Under the paper in a plier stapler, this plate folds the staple's legs inward. Take as datum the rear end of the jaw, at the plate's underside. The jaw's cheeks stand 18.5 mm apart, with 3.8 mm long seats in both, centred 23.8 mm forward and 0.6 mm below the underside; there is further support near the front: a ledge on one cheek, 30 mm along, and on the other a fold, 37 to 38.5 mm along, which carries only the plate's edge, from 7.35 mm off the middle outward, and is cut 1 mm lower inside that. Once the plate is in, the cheeks are staked over its tabs. The staple comes down 35.1 mm forward, give or take 0.4 mm, with its two legs 12.2 mm apart between centres and 100 N on each. A return spring, 7 mm across, hooks on 7 mm forward with its axis 2.4 mm below the underside, and pulls rearward with up to 23 N. The plate must bear 280 N in all where the staple lands, and survive 20,000 staples. Yearly need: 200,000.

Steel legs scrape the same two spots 20,000 times, so the surface must be hard, yet the plate needs deep forming. DC01, 1.2 mm thick, is pressed soft, then case-hardened and enamelled.

Two bowls, 1.4 mm deep, are centred 4.1 mm either side of the middle. Each leg lands 2 mm outside its bowl's centre, on a slope of about 23° that leads it inward, and the far side turns the point back up. Across the staple the bowls are about 4 mm wide, which covers the shift in landing place.

The plate is 18.1 mm wide, 0.4 mm less than the space between the cheeks. Two tabs reach into the cheeks' seats and are dimpled down 0.6 mm to sit on their floors. At the rear a 2.6 mm tongue, bent downward, takes the spring's hook. The opening round it is 8.4 mm wide at its root, to clear the spring's 7 mm coils.

CAD program (CadQuery, mm):

```python
"""Anvil."""

from math import asin, cos, degrees, hypot, radians, sin, tan
import cadquery as cq

CHANNEL_W = 13.1
STACK = 2  # 20 sheets
BODY_T, ANVIL_T, LEVER_T, MAG_T, NOSE_T = 1.5, 1.2, 1.5, 0.8, 1.2
BLADE_T = 0.5
PLATED_PLAY = 0.3
PAINTED_PLAY = 0.5
MAG_W = CHANNEL_W + 2 * MAG_T
LEVER_W = MAG_W + PLATED_PLAY + 2 * LEVER_T
OPENING = LEVER_W + PAINTED_PLAY
BODY_W = OPENING + 2 * BODY_T
FRONT = -47
THROAT_X = -8.2
JAW_Z = -18
JAW_SLOPE = 5.5
ANVIL_W, ANVIL_TAIL, ANVIL_TIP, CORNER_ROUND = OPENING - 0.4, 1.5, -41.3, 2
WAIST_START, WAIST_X, WAIST_W, WAIST_R, FLARE = -30, -37, 16.4, 5, 20
POCKET_DEPTH, POCKET_Y = 1.4, 4.1
POCKET_R, BOWL_R = 5.2, 2.3  # a pocket's radius along the staple's crown, and across it
TAB_X, TAB_L, TAB_DROP, DIMPLE_Y, DIMPLE_DRAFT = -23.8, 2.8, 0.6, 6.8, 30
TONGUE_W = 2.6
EYE_L = 7.7
RELIEF_L = 3
RELIEF_W = 8.4
ANVIL_TONGUE_X, ANVIL_TONGUE = -1.8, [0.5, (2, -45), 1.6, (2, 45), 0.5]
FLOOR = -13.3
FACE_X = FRONT + NOSE_T
BLADE_X = FACE_X + BLADE_T / 2 + 0.03
DROOP = 1
JAW = cq.Location((THROAT_X, 0, JAW_Z), (0, 1, 0), -JAW_SLOPE)


def swing(x, z, to):
    """Degrees about the rivet that bring a point ahead of it down to a height."""
    return degrees(asin(z / hypot(x, z)) - asin(to / hypot(x, z)))


def clamp(stack):
    """Degrees that the magazine, which holds the staples, turns about its rivet until the foot at its front stands on a stack of paper.
    The magazine's floor and the anvil are parallel at 2.6 mm, so the foot lands first up to 25 sheets."""
    return JAW_SLOPE + DROOP + swing(FRONT, FLOOR, ANVIL_T + stack - JAW.inverse.toTuple()[0][2])


POCKET_X = (
    JAW.inverse
    * cq.Location((0, 0, 0), (0, 1, 0), DROOP - clamp(STACK / 2))
    * cq.Location((BLADE_X, 0, FLOOR))
).toTuple()[0][0]


def polar(centre, radius, angle):
    """The point of a circle at an angle."""
    return centre[0] + radius * cos(radians(angle)), centre[1] + radius * sin(radians(angle))


def anvil_tongue():
    """The strip of the tongue that is lanced from the sheet."""
    lead, _, slope, (bend_r, turn), foot = ANVIL_TONGUE
    inner, outer = bend_r - ANVIL_T / 2, bend_r + ANVIL_T / 2
    a = radians(turn)
    first = (ANVIL_TONGUE_X - lead, ANVIL_T / 2 - bend_r)
    second = (
        first[0] - 2 * bend_r * sin(a) - slope * cos(a),
        first[1] + 2 * bend_r * cos(a) - slope * sin(a),
    )
    return (
        cq.Workplane("XZ")
        .moveTo(ANVIL_TONGUE_X, ANVIL_T)
        .lineTo(first[0], ANVIL_T)
        .threePointArc(polar(first, outer, 90 + turn / 2), polar(first, outer, 90 + turn))
        .lineTo(*polar(second, inner, turn - 90))
        .threePointArc(polar(second, inner, turn / 2 - 90), polar(second, inner, -90))
        .line(-foot, 0)
        .line(0, -ANVIL_T)
        .line(foot, 0)
        .threePointArc(polar(second, outer, turn / 2 - 90), polar(second, outer, turn - 90))
        .lineTo(*polar(first, inner, 90 + turn))
        .threePointArc(polar(first, inner, 90 + turn / 2), polar(first, inner, 90))
        .lineTo(ANVIL_TONGUE_X, 0)
        .close()
        .extrude(TONGUE_W / 2, both=True)
    )


def anvil_form(under):
    """What lies below the anvil's top (under = 0) or its underside (ANVIL_T), untrimmed.
    Each bowl falls under a staple's leg, and rises to lead its point back to the paper; a dimple sinks each tab into its seat."""
    hub, spread = ANVIL_T - POCKET_DEPTH + POCKET_R, under * tan(radians(45 - DIMPLE_DRAFT / 2))
    bowl_r = BOWL_R + under
    bowl = (
        cq.Workplane("XZ", origin=(POCKET_X, POCKET_Y, hub + POCKET_R - BOWL_R))
        .moveTo(bowl_r, 0)
        .threePointArc((0, bowl_r), (-bowl_r, 0))
        .close()
        .revolve(360, (0, BOWL_R - POCKET_R), (1, BOWL_R - POCKET_R))
    )
    form = (
        cq.Workplane("XY", origin=(ANVIL_TIP / 2, 0, ANVIL_T - under - 10))
        .box(12 - ANVIL_TIP, BODY_W, 10, centered=(True, False, False))
        .cut(bowl)
    )
    if not under:  # the sheet rolls over the die's edge
        form = form.faces(">Z").edges("not %LINE").fillet(ANVIL_T)
    dimple = (
        cq.Workplane("XY", origin=(TAB_X, DIMPLE_Y - spread + BODY_W / 2, ANVIL_T - TAB_DROP - under))
        .slot2D(BODY_W, TAB_L + 2 * spread, 90)
        .extrude(2 * TAB_DROP, taper=-DIMPLE_DRAFT)
    )
    return form.cut(dimple).mirror("XZ", union=True)


def anvil_blank():
    """It lies between the cheeks, and is waisted at the pockets."""
    side = [
        (ANVIL_TAIL, ANVIL_W / 2),
        (WAIST_START, ANVIL_W / 2),
        (WAIST_X, WAIST_W / 2),
        (ANVIL_TIP, WAIST_W / 2 + (WAIST_X - ANVIL_TIP) * tan(radians(FLARE))),
    ]
    tabs = (
        cq.Workplane("XY", origin=(TAB_X, 0, 0))
        .box(TAB_L, BODY_W, 4 * ANVIL_T)
        .edges("|Z")
        .fillet(0.4)
    )
    return (
        cq.Workplane("XY")
        .polyline(side + [(x, -y) for x, y in side[::-1]])
        .close()
        .extrude(2 * ANVIL_T, both=True)
        .edges("|Z")
        .edges("not (<X or >X)")
        .fillet(WAIST_R)
        .edges("|Z and (<X or >X)")
        .fillet(CORNER_ROUND)
        .union(tabs)
    )


def keyhole():
    """Round the anvil's tongue: an eye for the return spring's hook, and a relief for its first coils."""
    end = ANVIL_TONGUE_X - ANVIL_TONGUE[0]
    relief = (
        cq.Workplane("XY", origin=(end - RELIEF_L / 2, 0, 0))
        .box(RELIEF_L, RELIEF_W, ANVIL_T, centered=(True, True, False))
        .edges("|Z")
        .fillet(ANVIL_T / 2)
    )
    return (
        cq.Workplane("XY", origin=(end - EYE_L / 2, 0, 0))
        .slot2D(EYE_L, TONGUE_W + 2 * ANVIL_T)
        .extrude(ANVIL_T)
        .union(relief)
    )


anvil = (
    anvil_blank()
    .intersect(anvil_form(0))
    .cut(anvil_form(ANVIL_T))
    .cut(keyhole())
    .union(anvil_tongue())
)

result = anvil
```
